Between the poles and electronics of a 400 V breaker, this roof holds back gas from 50 kA arcs and walls in a live mechanism. With x across, y lineward and z off the back's centre, it lies on the base at z 50 inside a 99.4 x 121 mm cover, over holes at (±17.5, ±53.3) and 8.2 mm deep grooves in pole walls; 5 mm thick arms pass below at x 0 and ±35 in 28 mm gaps at y 27.2 to 30, floored at z 19 except where the line conductor's 20 mm wide bend lies at z 17 to 18.6, and the mechanism fills x ±19.1, y -32.4 to 41, below a ceiling at z 87.5. It guides square armature rods, which taper from 3.9 mm at z 55.5 to 3.6 mm at z 37.9, at x ±29.7 and -5.3, y -20.5, lets a 7 mm trip bar through at y -26.5, z 62, on the left with a reset finger on it that stands up to z 75.5, above which tongues on the cover close most of the way, and carries the controller at z 77 on (-14.5, -39), (37.5, -27.5) and (29, 38), for 60,000 breakers yearly. It also seats the trip actuator at z 61, with a screw at (-22.8, -49.7), shuts the saddles over the crossbar's 10 mm necks at y -4, z 26, and lets the transformers' leads up at y -41.2, 6.5 mm to the right of each pole's centre.

One moulding can do the sealing, guiding and carrying, so I make it in BMC, compression moulded. This thermoset insulates and doesn't melt in arc gas, and it flows into ribs and posts.

- **Roof:** a plate 2.5 mm thick. Its 1.6 mm ribs reach 8 mm into the grooves in the pole walls, so gas has to go down and up again to reach the next pole.
- **Baffles:** 2.4 mm thick, they hang to 0.2 mm above the floor, and 0.8 to 1.8 mm above the line conductor's bend. At the roof the slot for each arm is 5.8 mm wide, 0.4 mm more than the arm on each side.
- **Shroud:** side walls about 2.2 mm thick rise to z 87.3, 0.2 mm under the ceiling, and keep the live mechanism from the controller. The trip bar's passages are open at the top, so they need no slides in the mould; the cover's tongues close them above the bar, but on the left only from z 77.5 up, above the reset finger. Behind y -29 they leave slots, 1.6 mm wide on the right and 3.8 mm on the left, through which the live side plates are still 10 mm from the controller.
- **Rod guides:** 17.6 mm long, so that the rods can't tilt far.

The model, in CadQuery:

```python
"""Inner cover."""

from math import cos, radians, tan
import cadquery as cq

WIDTH, LENGTH, DRAFT = 107, 165, 0.5
JOINT = 50
FACE = 90.5
WALL = 3
CEILING = FACE - WALL
PITCH = 35
POLES, SIDES = (-PITCH, 0, PITCH), (-1, 1)
CORNERS = [(i, j) for i in SIDES for j in SIDES]
ROOM_X, ROOM_Y = 49.7, 60.5  # inside of the cover
PANEL_T = 1.4
LOAD_TOP = 29
LINE_T = 4
LINE_SEAT = 3
LOOP_TOP = LINE_SEAT + 4 * LINE_T
LAP_Y = -20.5
ARM_T = 5
SCREEN_Y = 60.5
SCREEN_T = 2
POCKET_W = 28
BAFFLE_Y = (27.4, 29.8)
CROSSBAR = (-4, 26)
TRIP_BAR = (-26.5, 62)
RELEASE = 20
BAY_X = 19.5
NECK_D = 10
TRIP_BAR_D = 7
HUB_D = 10.6
PADDLE_T = 3
FINGER_R = 8.4
LATCH_SEAT = (-26, 55)
PADDLE_SEAT = (-44, -15.5)
DECK_TOP, SHROUD_Y = JOINT + 2.5, (-33, 43)
DECK_SCREWS = [(i * PITCH / 2, j * 53.3) for i, j in CORNERS]
RIB_T, RIB_H, RIB_X = 1.6, 8, 23.8
CT_Y = -41.2
CT_LEAD_X = 6.5
IRON_T = 2.5
IRON_TOP = LOAD_TOP + 3
IRON_GAP = 3.4
ROD_FOOT = IRON_TOP + IRON_GAP + IRON_T
GUIDE_TOP = 55.5
ROD_W = 4
ROD_X = 5.3
ROD_SIDES = (1, -1, -1)
ROD_NOSE = 5.1
RODS = [(x + i * ROD_X, LAP_Y) for x, i in zip(POLES, ROD_SIDES)]
ACTUATOR, ACTUATOR_L, ACTUATOR_DROP, ACTUATOR_EAR = (-35.3, -56.7, 73), 14, 12, (12.5, 7)
YOKE_W = 17
BOARD_Z = 77
BOARD_SCREWS = [(-14.5, -39), (37.5, -27.5), (29, 38)]


def pad(w, h, centres, start, end, r=0, taper=DRAFT):
    """Blocks that narrow from start to end, as a mould needs it; r rounds their corners."""
    plan = cq.Workplane("XY", origin=(0, 0, start)).pushPoints(centres).rect(w - 2 * r, h - 2 * r)
    if r:
        plan = plan.offset2D(r)
    return plan.extrude(end - start, taper=taper)


def rect(x0, x1, y0, y1, start, end, r=0, at=((0, 0),), taper=DRAFT):
    centres = [(x + (x0 + x1) / 2, y + (y0 + y1) / 2) for x, y in at]
    return pad(x1 - x0, y1 - y0, centres, start, end, r, taper)


def discs(d, centres, start, end, taper=DRAFT):
    plan = cq.Workplane("XY", origin=(0, 0, start)).pushPoints(centres).circle(d / 2)
    return plan.extrude(end - start, taper=taper)


def gas_ribs():
    """The inner cover's ribs on the right, to be mirrored, which lap into the pole walls from the transformers to the end of the arc chutes."""
    y, half = sum(BAFFLE_Y) / 2, RIB_T / 2
    runs = [(RIB_X, RIB_X, -25, y), (POCKET_W / 2 - 1, RIB_X, y, y), (PITCH / 2, PITCH / 2, y, 49)]
    ribs = cq.Workplane("XY")
    for x0, x1, y0, y1 in runs:
        ribs = ribs.add(rect(x0 - half, x1 + half, y0 - half, y1 + half, JOINT, JOINT - RIB_H))
    return ribs.combine()


def room_plan(gap, rear):
    """The inside of the cover, stepped round its screw bosses and cut off square at the rear."""
    steps = [(ROOM_X - gap, 50.6), (44.3 - gap, 50.6), (44.3 - gap, ROOM_Y), (23.7 + gap, ROOM_Y),
             (23.7 + gap, 56.9), (11.3 - gap, 56.9), (11.3 - gap, ROOM_Y)]
    quarter = [(x, y - gap) for x, y in steps]
    half = quarter + [(-x, y) for x, y in quarter[::-1]]
    corners = half + [(-x, max(-y, rear)) for x, y in half]
    return cq.Sketch().polygon([*corners, corners[0]]).vertices("not <Y").fillet(1)


x, y, z = ACTUATOR
ear = (x + ACTUATOR_EAR[0], y + ACTUATOR_EAR[1])
(rear, front), top, guide = SHROUD_Y, CEILING - 0.2, ROD_W + 3.2

deck = (
    cq.Workplane("XY", origin=(0, 0, JOINT))
    .placeSketch(room_plan(0.3, SCREEN_T / 2 + 0.3 - SCREEN_Y))
    .extrude(DECK_TOP - JOINT, taper=DRAFT)
    .cut(discs(3.2, DECK_SCREWS, JOINT, DECK_TOP, taper=-DRAFT))
    .union(rect(-BAY_X - 2.3, BAY_X + 2.3, rear - 1.6, front + 2.2, DECK_TOP, top, 1))
)
# root of the shroud
deck = deck.edges(
    cq.selectors.BoxSelector((-BAY_X - 4, rear - 3, DECK_TOP - 0.5), (BAY_X + 4, front + 4, DECK_TOP + 0.5))
).fillet(1)

deck = (
    deck.cut(rect(-BAY_X - 0.1, BAY_X + 0.1, 0, front, top, DECK_TOP, 1))
    .cut(rect(-BAY_X - 0.1, BAY_X + 0.1, rear, BAFFLE_Y[0], top, JOINT))
    .cut(rect(-WIDTH, WIDTH, -LENGTH, -29, top - PANEL_T, top, taper=0))
    .cut(rect(-25, -15, rear + 0.2, -10.8, top, TRIP_BAR[1] - HUB_D / 2 - 0.5))
    .cut(pad(10, TRIP_BAR_D + 1.2, [(BAY_X, TRIP_BAR[0])], top, TRIP_BAR[1] - 4))
    .cut(rect(15, 25, TRIP_BAR[0], TRIP_BAR[0] + FINGER_R + 0.6, top, TRIP_BAR[1] - 2))
    .union(rect(-ROD_X - guide / 2, 4.5, rear - 1, LAP_Y - guide / 2 + 0.5, JOINT, DECK_TOP))
    .union(rect(-4.5, 4.4, rear - 1, LATCH_SEAT[0] + 2.3, DECK_TOP, LATCH_SEAT[1] + 2.8))  # latch spring seat
)

# guides and spring seats of the armatures
for end in (ROD_FOOT, GUIDE_TOP):
    deck = deck.union(pad(guide, guide, RODS, JOINT, end, 1))
deck = (
    deck.union(rect(-2.6, 2.6, 0, ROD_NOSE + 2.6, DECK_TOP, GUIDE_TOP, 1, at=RODS))
    .union(discs(3.4, [(rx, ry + ROD_NOSE) for rx, ry in RODS], GUIDE_TOP, GUIDE_TOP + 2))
    .cut(pad(ROD_W + 0.25, ROD_W + 0.25, RODS, GUIDE_TOP, ROD_FOOT))
    .cut(rect(-3.3, 2.7, LATCH_SEAT[0] - 0.05, LAP_Y + ROD_W / 2, LATCH_SEAT[1] + 2.8, DECK_TOP))
    .cut(rect(-2.7, 2.7, LAP_Y, LAP_Y + guide, GUIDE_TOP, DECK_TOP))
    .cut(rect(-1.7, 1.7, LATCH_SEAT[0], LAP_Y, JOINT, DECK_TOP, taper=0))
)

peg_reach = PADDLE_SEAT[1] + 1.7 - TRIP_BAR[0]  # the peg stops the trip bar and guides its spring
peg_top = TRIP_BAR[1] - PADDLE_T / 2 / cos(radians(RELEASE)) - peg_reach * tan(radians(RELEASE))
deck = (
    deck.union(discs(3.4, [PADDLE_SEAT], DECK_TOP, peg_top))
    .union(discs(7, BOARD_SCREWS, DECK_TOP, BOARD_Z))
    .union(pad(5, 4, [(BOARD_SCREWS[0][0], rear - 3)], DECK_TOP, BOARD_Z))
    .cut(discs(2.4, BOARD_SCREWS, BOARD_Z - 9, BOARD_Z, taper=0))
)

seat = z - ACTUATOR_DROP  # actuator seat, with a fence against turning
deck = (
    deck.union(pad(4, ACTUATOR_L, [(x, ear[1])], DECK_TOP, seat))
    .union(pad(2, 10, [(x - YOKE_W / 2 - 1, ear[1] + 5)], DECK_TOP, seat + 5))
    .union(discs(7, [ear], DECK_TOP, seat))
    .cut(discs(2.4, [ear], seat - 8, seat, taper=0))
)

# baffles shut each arc chamber round its arm; lead holes
inner, outer = ARM_T / 2 + 0.4, POCKET_W / 2 - 0.2
baffles = [(p + i * (inner + outer) / 2, sum(BAFFLE_Y) / 2) for p in POLES for i in SIDES]
leads = [(p + CT_LEAD_X, CT_Y - 1) for p in POLES]
deck = (
    deck.union(pad(outer - inner, BAFFLE_Y[1] - BAFFLE_Y[0], baffles, JOINT, LOOP_TOP + 0.2))
    .cut(pad(6, 8, leads, DECK_TOP, JOINT, 1))
)

ribs = gas_ribs()
deck = deck.union(ribs).union(ribs.mirror("YZ"))

# tongues that shut the saddles over the crossbar's necks
tongues = [(i * (BAY_X + 2.4), CROSSBAR[0]) for i in SIDES]
deck = deck.union(pad(4.4, NECK_D + 0.4, tongues, JOINT, CROSSBAR[1] + NECK_D / 2 + 0.1))

result = deck
```
